Lower rear hull of a rover, holding battery and electronics tray. 40 a year.

Datum: middle of the chassis top; x rearward, z up.

- Chassis: M4 threads at x -72, -4, 28, y ±81; lugs rise to z 8 at x 107 to 133. Cable slots 110 x 16 at x -92, 48.
- Battery: 115 x 165, 2.3 kg, centred at x -22, underside at z 7.
- Tray: M4 at x -58, 14, y ±98, z 18.
- Upper shell: edge falls from z 85 (x -146) to 30 (x 100). M3 through its flanks, inner faces y ±136: x -139, z 91, 124; x 89, z 39, 111. Often opened.
- Bow: meets at x -162; 3.5 mm screws at y ±28, z 45 and y ±108, z 72.
- From below: 7 mm hoses at (-119, ±96), (-103, ±103); 5 mm leads at x -124, y 0, ±44; 6 mm rods with 11.5 mm nuts, pivoting at (120, ±113.5), z -5, leaning forward 5 to 49° between the arms' stops.
- Rain enters.

So many neighbours at odd places suit a printed shell: PA12 with 3 mm walls, sintered and painted. At 40 a year a mould of this size would cost more than it saves.

The floor lies flat on the chassis and rises behind x 60, clear of the lugs. Its screw holes are 5.5 mm wide, since six holes in a long print never line up exactly.

The battery stands on four ribs, 4 mm above the floor and any water on it, between stops with 1 mm of play. Two 5 mm drains at y ±104 empty outside the chassis. A rim 5 mm high round each cable slot keeps that water out of the chassis.

Tabs, 12 mm wide and broader at the root, stand up inside the upper shell's flanks. They and the four tray posts have seats for metal inserts, because nylon threads wear when often undone. Slots of 46 x 14 mm let rods and nuts swing through.

CAD program (CadQuery, mm):

```python
"""Tub. The hull is vented, not sealed: the tub's openings look down, its floor drains, and the battery stands on ribs.

x and y are the brief's; z counts from the ground, so the chassis top, the brief's z 0, is at z 227 here.
"""

import math
import cadquery as cq

SEAT_Y = 100  # the reducer's seat: zero of all depths along a shoulder's axis, outward positive
CLEAR = {2.2: 2.7, 2.5: 2.9, 2.9: 3.3, 3: 3.4, 3.5: 4.0, 4: 4.5}
WIDE = {2.9: 3.8, 3: 3.8, 4: 5.5}  # where a long row of holes meets one in a printed shell
INSERT_D, INSERT_L = {3: 4, 4: 5}, 6  # heat-set inserts in PA12, for the screws that are undone in service
GAP = 0.3  # between printed pieces
PLATE_IN, PLATE_OUT = -24, -14
PLATE_Y = SEAT_Y + (PLATE_IN + PLATE_OUT) / 2
HULL_SCREWS_X = (-72, -4, 28)
WAYS_X, WAY_W, WAY_Y = (-92, 48), 14, 54  # slots that lead the shoulders' cables up to the tray
RISER_X = -124
RISER_Y = 44
HOSE_D = 7
STRUT_Z = 13.5
WALL = 3
DECK_FRONT, DECK_REAR = (-154, -70, 420), (120, -74, 404)
BROW, LIP, SHOULDER = (-279, -84, 373), (-279, -84, 341), (-146, -106, 402)
CREASE_FRONT, CREASE_REAR = (-146, -139, 361), (160, -139, 351)
CHINE_FRONT, CHINE_REAR = (-146, -139, 311), (100, -139, 256)
THROAT, BILGE_FRONT, BILGE_REAR, KEEL = (-195, -46, 275), (-128, -108, 254), (60, -129, 227), (-108, -88, 227)
HEEL, HAUNCH = (128, -130, 244), (120, -125, 365)
TAIL_TOP, TAIL_LOW = (205, -90, 358), (205, -90, 316)
HULL_MIDDLE = (-40, 0, 330)
FLANK_Y, BELLY_Z = CHINE_FRONT[1], KEEL[2]
SEAM_X, SEAM_FLANGE, SEAM_T = -162, 18, 3  # nose and bow are printed apart from the rest
SEAM_SCREWS_LOW = [(28, 272), (108, 299)]  # y, z
TABS, TAB_W, TAB_T = [(-139, (318, 351)), (89, (266, 338))], 12, 10.5  # x, and the heights of the flank screws
TAB_DROP, TAB_ROOT = 24, [(26, 0), (26, 14), (6, 40)]  # a tab widens toward the hull's middle
SKID_PANEL, SKID_PANEL_T = [(-231, 308), (-81, 272), (-66, 251), (-128, 260), (-205, 292)], 2
HOSES = [(-119, 96), (-103, 103)]  # where a front wheel's two hoses enter the hull: x, y
ROD_SLOT_X, ROD_SLOT = 105, (46, 14)
COAMING_T, COAMING_H, TUB_DRAIN_Y, TUB_DRAIN_D = 2, 5, 104, 5  # water on the tub's floor leaves beside the chassis
BATTERY = (115, 165, 89)
BATTERY_X = -22
BATTERY_Z = 234
BATTERY_PLAY = 1
TRAY_FOOT_Z = 245
TRAY_SCREWS = [(x, y) for x in (-58, 14) for y in (-98, 98)]
SIDES = (-1, 1)


def level(z):
    return cq.Workplane("XY", origin=(0, 0, z))


def side_plane(y):
    """For outlines in x and z; it extrudes toward -y."""
    return cq.Workplane("XZ", origin=(0, y, 0))


def drilled(places, z, d, depth):
    """What plain holes take out, down from z."""
    return level(z).pushPoints(places).circle(d / 2).extrude(-depth)


def cable_ways(z, depth, grow=0):
    """The slots for the shoulders' cables, down from z."""
    return (
        level(z)
        .pushPoints([(x, 0) for x in WAYS_X])
        .slot2D(2 * (WAY_Y + grow), WAY_W + 2 * grow, 90)
        .extrude(-depth)
    )


def across(point):
    return (point[0], -point[1], point[2])


def facet(a, b, c, inside=HULL_MIDDLE):
    """The plane through three corners: origin at a, x toward b, z away from the inside."""
    a, b, c = cq.Vector(a), cq.Vector(b), cq.Vector(c)
    normal = (b - a).cross(c - a)
    return cq.Plane(a, b - a, normal if normal.dot(a - cq.Vector(inside)) > 0 else normal * -1)


def athwart(a, b):
    """The facet between two corners and their twins on the other side: origin on the middle line, x toward b."""
    return facet((a[0], 0, a[2]), (b[0], 0, b[2]), b)


def other_side(plane):
    return cq.Plane(across(plane.origin.toTuple()), across(plane.xDir.toTuple()), across(plane.zDir.toTuple()))


MIDDLE_FACETS = [
    athwart(DECK_FRONT, DECK_REAR),
    athwart(BROW, DECK_FRONT),
    athwart(BROW, LIP),
    athwart(LIP, THROAT),
    athwart(TAIL_TOP, TAIL_LOW),
    athwart(THROAT, KEEL),
    athwart(KEEL, BILGE_REAR),
    athwart(BILGE_REAR, HEEL),
    athwart(HEEL, TAIL_LOW),
    athwart(DECK_REAR, TAIL_TOP),
]
LEFT_FACETS = [
    facet(BROW, CREASE_FRONT, CHINE_FRONT),
    facet(BROW, CREASE_FRONT, SHOULDER),
    facet(DECK_FRONT, DECK_REAR, SHOULDER),
    facet(CREASE_FRONT, CREASE_REAR, SHOULDER),
    facet(BROW, DECK_FRONT, SHOULDER),
    facet(CREASE_FRONT, CHINE_FRONT, CHINE_REAR),
    facet(CHINE_FRONT, CHINE_REAR, BILGE_FRONT),
    facet(LIP, CHINE_FRONT, BILGE_FRONT),
    facet(LIP, THROAT, BILGE_FRONT),
    facet(BILGE_FRONT, KEEL, BILGE_REAR),
    facet(CREASE_REAR, TAIL_TOP, TAIL_LOW),
    facet(DECK_REAR, TAIL_TOP, HAUNCH),
]
PARTING = facet(CHINE_FRONT, CHINE_REAR, across(CHINE_REAR), inside=(0, 0, 0))  # light shells above, dark ones below
SEAM = cq.Plane((SEAM_X, 0, 0), (0, 1, 0), (-1, 0, 0))


def beyond(plane, out=0):
    """All that lies outside a plane moved outward."""
    return cq.Workplane(plane).workplane(offset=out).rect(2000, 2000).extrude(1000)


def hull_block(grow):
    """A block cut down to the hull's facets, each moved out by grow."""
    block = cq.Workplane("XY", origin=HULL_MIDDLE).box(600, 400, 300)
    for plane in MIDDLE_FACETS + LEFT_FACETS + [other_side(p) for p in LEFT_FACETS]:
        block = block.cut(beyond(plane, grow))
    return block


def seam_screws(d):
    return (
        cq.Workplane("YZ", origin=(SEAM_X + SEAM_T, 0, 0))
        .pushPoints([(side * y, z) for y, z in SEAM_SCREWS_LOW for side in SIDES])
        .circle(d / 2)
        .extrude(-2 * SEAM_T)
    )


def hull_quarter():
    """The hollow hull behind the seam and below the parting."""
    skid_panel = side_plane(-50).polyline(SKID_PANEL).close().extrude(100).intersect(hull_block(SKID_PANEL_T))
    # the flange at the seam, with its screw bosses
    flange = (
        cq.Workplane("XY", origin=(SEAM_X, 0, HULL_MIDDLE[2]))
        .box(2 * SEAM_T, 400, 300)
        .cut(hull_block(-SEAM_FLANGE))
        .union(seam_screws(11))
        .intersect(hull_block(-WALL + 0.5))
    )
    return (
        hull_block(0)
        .union(skid_panel)
        .union(skid_panel.mirror("XZ"))
        .cut(hull_block(-WALL))
        .union(flange)
        .cut(seam_screws(CLEAR[3.5]))
        .cut(beyond(SEAM))
        .cut(beyond(PARTING, 1))
    )


length, width, _ = BATTERY
floor = BELLY_Z + WALL
tab_y = -FLANK_Y - WALL - GAP

fittings = level(TRAY_FOOT_Z).pushPoints(TRAY_SCREWS).circle(6).extrude(-20)
for x, heights in TABS:  # the upper shell is screwed to these
    way, root, top = math.copysign(1, -x), heights[0] - TAB_DROP, heights[1] + 5
    outline = [
        (x - way * TAB_W / 2, top),
        (x - way * TAB_W / 2, root),
        *[(x + way * u, root + v) for u, v in TAB_ROOT],
        (x + way * TAB_W / 2, top),
    ]
    for side in SIDES:
        fittings = fittings.union(side_plane(side * tab_y).polyline(outline).close().extrude(side * TAB_T))

# the battery stands on ribs, between stops
ribs = (
    level(BATTERY_Z)
    .pushPoints([(BATTERY_X, y) for y in (-66, -22, 22, 66)])
    .rect(length + 6, 4)
    .extrude(-(BATTERY_Z - floor + 1))
)
end_stops = (
    level(floor - 1)
    .pushPoints([(BATTERY_X + way * (length / 2 + BATTERY_PLAY + 1.5), y) for way in SIDES for y in (-66, 66)])
    .rect(3, 16)
    .extrude(16)
)
side_stops = (
    level(floor - 1)
    .pushPoints([(BATTERY_X - 8, side * (width / 2 + BATTERY_PLAY + 2)) for side in SIDES])
    .rect(30, 4)
    .extrude(12)
)
fittings = (
    fittings.union(ribs)
    .union(end_stops)
    .union(side_stops)
    .union(cable_ways(floor + COAMING_H, COAMING_H + 1, COAMING_T))
    .intersect(hull_block(-1))
)

tub = hull_quarter().union(fittings)

# for heat-set inserts, with room under them for the melt and the screw's tip
for side in SIDES:
    tub = tub.cut(
        side_plane(side * tab_y)
        .pushPoints([(x, z) for x, heights in TABS for z in heights])
        .circle(INSERT_D[3] / 2)
        .extrude(side * (INSERT_L + 2))
    )
tub = tub.cut(drilled(TRAY_SCREWS, TRAY_FOOT_Z, INSERT_D[4], INSERT_L + 2))

tub = (
    tub.cut(drilled([(x, side * PLATE_Y) for side in SIDES for x in HULL_SCREWS_X], floor, WIDE[4], WALL))
    .cut(drilled([(0, side * TUB_DRAIN_Y) for side in SIDES], floor, TUB_DRAIN_D, WALL))
    .cut(cable_ways(floor + COAMING_H, COAMING_H + WALL))
    .cut(drilled([(x, side * y) for side in SIDES for x, y in HOSES], 275, HOSE_D + 4.4, 50))
    .cut(drilled([(RISER_X, y) for y in (-RISER_Y, 0, RISER_Y)], 250, 9, 30))
)

# the struts' rods rise through these
tub = tub.cut(
    level(BELLY_Z)
    .pushPoints([(ROD_SLOT_X, side * (SEAT_Y + STRUT_Z)) for side in SIDES])
    .slot2D(*ROD_SLOT)
    .extrude(22)
)

result = tub
```
